Between the eye bolt that hangs on a clevis's 10 mm cross bolt and the flat cross-bar of a two-hook grab stands this upright link. Taking the eye bolt's seat as datum, the bolt is a DIN 580 M10 with a collar about 25 mm across and a 17 mm threaded shank pointing down; the cross-bar, weldable steel 30 mm wide and 12 mm thick, has its top somewhere between 65 and 90 mm lower, in line with the bolt. The pull is straight and about 1,000 N with a full load. Customers may unscrew the eye to fit their own tackle; 60 are needed a year.

A straight pull of 1,000 N is little for any steel rod, so the neighbours set the size. At 25 mm diameter, the top gives the eye bolt's collar a flat seat of 23 mm inside the chamfer. At the foot it leaves 2.5 mm of the 30 mm cross-bar on each side for a weld all round.

I turn it from bright S355 bar, which welds well to the cross-bar, and part it off at 72 mm. Both ends have a 1 mm chamfer.

The top is drilled 26 mm deep and tapped M10 for 21 mm. The 17 mm shank then never bottoms, so the collar always comes down on its seat, and the tap has room to run out. The thread is cut straight into the stem, so the eye can be changed without a loose nut. With no nut to lock it, the eye is screwed down tight on its collar with medium-strength threadlocker, fresh at every change; otherwise turning the grab could work it loose and drop the load.

The part in CadQuery (millimetres):

```python
"""Grab stem. Its foot stands on z = 0; the eye bolt's seat is its top, at z = 72."""

import cadquery as cq

STEM_D = 25
STEM_L = 72
EYE_HOLE = (21, 26)

result = (
    cq.Workplane("XY")
    .circle(STEM_D / 2)
    .extrude(STEM_L)
    .faces("<Z or >Z")
    .edges()
    .chamfer(1)
    .cut(cq.Workplane("XY", origin=(0, 0, STEM_L)).circle(10 / 2).extrude(-EYE_HOLE[0]))  # M10
    .cut(cq.Workplane("XY", origin=(0, 0, STEM_L)).circle(8.5 / 2).extrude(-EYE_HOLE[1]))
)
```
